Along the front of a solar laminator's unloading table, a 3,860 mm beam rests on four posts 60 mm square, centred 30, 570, 1,950 and 3,330 mm from the press end, with its underside 800 mm above the floor, and carries half of a belt bed loaded with 300 kg. It also holds two roller bearings at 877 mm height, flange units 108 mm square and 40 mm deep with bolts M10 on an 83 mm square and 30 mm shafts: one 80 mm from the press end, adjustable by 2 mm each way, the other at 3,750 mm, moving 15 mm toward the press and 45 mm away, each pulled by the belt with 2.2 kN. The rollers enter endwise, photo eyes stand at 950 mm height, 220 mm from either end, with their cables protected, and 60 beams a year work in indoor factory air. A cover of 330 × 130 mm, held by two M4 screws, closes each end over its bearing, and an arm of 40 × 30 mm, welded on 570 mm from the press end with its top at 865 mm height, takes the cable of a stop button.

The bearings set the section. A 150 × 60 × 4 mm tube takes them inside: 142 mm of height for the 108 mm flange and 52 mm of depth for the 40 mm housing, which bears on the inner wall. A window of 280 × 114 mm in the outer wall lets each housing in with 3 mm to spare above and below, and leaves 16 mm of wall over it.

The shaft slots are 36 mm wide and open at the beam's ends, so a roller slides in complete with its shaft. The bolt slots are 11 mm wide. They are 71 mm long at the far end, for 60 mm of travel, and 15 mm at the press.

The hollow also guards the cables. They enter by a 20 mm hole underneath and reach the eyes through 12 mm holes in the top.

S235 tube welds readily to the posts, and to the bed of stainless steel 304 in short stitches with 309L wire. It is sawn, cut, drilled and painted, which needs no tooling for 60 a year.

CAD program (CadQuery, mm):

```python
"""Side rail. The origin is the middle of the tube, 1930 from the press end and 875 above the floor."""

import cadquery as cq

SIDES = (-1, 1)
WORK_Z = 950  # top of the belts and of the hot plate
CLEAR = {3: 3.4, 4: 4.5, 5: 5.5, 6: 6.6, 8: 9, 10: 11, 12: 13.5, 16: 17.5}
PRESS_X = 2180  # where press and tables meet
TABLE_END = 6040
TABLE_LENGTH = TABLE_END - PRESS_X
TABLE_MID = (TABLE_END + PRESS_X) / 2
TUBE = 60
BAY = 1380
POST_X = (PRESS_X + TUBE / 2, *(2750 + k * BAY for k in range(3)))
RAIL_H = 150
RAIL_WALL = 4
RAIL_Z = WORK_Z - RAIL_H / 2
BELT_T = 3
WINDOW_L, WINDOW_H, WINDOW_CORNER, WINDOW_INSET = 280, 114, 10, 160  # behind the covers
COVER_SCREWS = (10, 312)  # from the rail's end
ROLLER_D = 140
ROLLER_INSET = {-1: 80, 1: 110}  # drive roller and idler, from the ends of the table
ROLLER_Z = WORK_Z - BELT_T - ROLLER_D / 2
BEARING_BOLTS = 83
TABLE_TAKE_UP = {-1: (2, 2), 1: (15, 45)}  # inward and outward: the drive roller is only set square, the idler tensions the belt to 1 N/mm
SHAFT_SLOT = 36
ARM_H = 30
ARM_TOP = 865
EYE_INSET = 220
EYE_SCREW = 18
EYES = {1: {-1: "E1"}, -1: {1: "E2", -1: "E3"}}  # by table and end: those at the press time each module in and out
HEAVY_WALL = 8
WAY_HOLE = 20
LEAD_HOLE = 12
SENSOR_EXIT_X = 2640


def corners(across, along):
    return [(i * across / 2, j * along / 2) for i in SIDES for j in SIDES]


def rounded_rect(w, h, radius):
    return cq.Sketch().rect(w, h).vertices().fillet(radius)


def tube_corner(wall):
    """Outside radius: the heavy tubes are hot finished (EN 10210), the others cold formed (EN 10219)."""
    return (1.5 if wall >= HEAVY_WALL else 2) * wall


def box_tube(w, h, wall, length, plane="XY"):
    """Hollow section, centred on the plane and square to it."""
    start = cq.Workplane(plane).workplane(offset=-length / 2)
    outside = start.placeSketch(rounded_rect(w, h, tube_corner(wall))).extrude(length)
    inside = start.placeSketch(rounded_rect(w - 2 * wall, h - 2 * wall, tube_corner(wall) - wall)).extrude(length)
    return outside.cut(inside)


def take_up_slots(e):
    """(length, width, x, z) of the slots for a bearing's shaft and bolts at end e of a side rail."""
    (inward, outward), axis = TABLE_TAKE_UP[e], ROLLER_Z - RAIL_Z
    middle = e * (TABLE_LENGTH / 2 - ROLLER_INSET[e] + (outward - inward) / 2)
    return [(2 * (ROLLER_INSET[e] + inward) + SHAFT_SLOT, SHAFT_SLOT, e * TABLE_LENGTH / 2, axis),
            *((inward + outward + CLEAR[10], CLEAR[10], middle + x, axis + z) for x, z in corners(BEARING_BOLTS, BEARING_BOLTS))]


def table_rail(table):
    """Along x with +y outward and the press at -x. Each end houses a bearing behind a window, with slots for take-up; the sensors' cables run inside."""
    rail = box_tube(TUBE, RAIL_H, RAIL_WALL, TABLE_LENGTH, "YZ")
    outer = cq.Workplane("XZ", origin=(0, TUBE / 2, 0))
    top = cq.Workplane("XY", origin=(0, 0, RAIL_H / 2))
    bottom = cq.Workplane("XY", origin=(0, 0, -RAIL_H / 2))
    for e in SIDES:
        end = e * TABLE_LENGTH / 2
        rail = rail.cut(
            cq.Workplane("XZ", origin=(end - e * WINDOW_INSET, TUBE / 2, ROLLER_Z - RAIL_Z))
            .placeSketch(rounded_rect(WINDOW_L, WINDOW_H, WINDOW_CORNER))
            .extrude(RAIL_WALL)
        )
        for length, width, x, z in take_up_slots(e):
            rail = rail.cut(cq.Workplane("XZ", origin=(x, 0, z)).slot2D(length, width).extrude(TUBE / 2))
        rail = rail.cut(outer.pushPoints([(end - e * x, 0) for x in COVER_SCREWS]).circle(4 / 2).extrude(RAIL_WALL))
    for e in EYES[table]:
        for d, x in ((LEAD_HOLE, 0), (4, EYE_SCREW)):
            rail = rail.cut(
                top.pushPoints([(e * (TABLE_LENGTH / 2 - EYE_INSET) + x, 0)]).circle(d / 2).extrude(-RAIL_WALL)
            )
    rail = rail.cut(
        outer.pushPoints([(POST_X[1] - TABLE_MID, ARM_TOP - ARM_H / 2 - RAIL_Z)])
        .circle(LEAD_HOLE / 2)
        .extrude(RAIL_WALL)
    )
    return rail.cut(bottom.pushPoints([(SENSOR_EXIT_X - TABLE_MID, 0)]).circle(WAY_HOLE / 2).extrude(RAIL_WALL))


result = table_rail(-1)
```
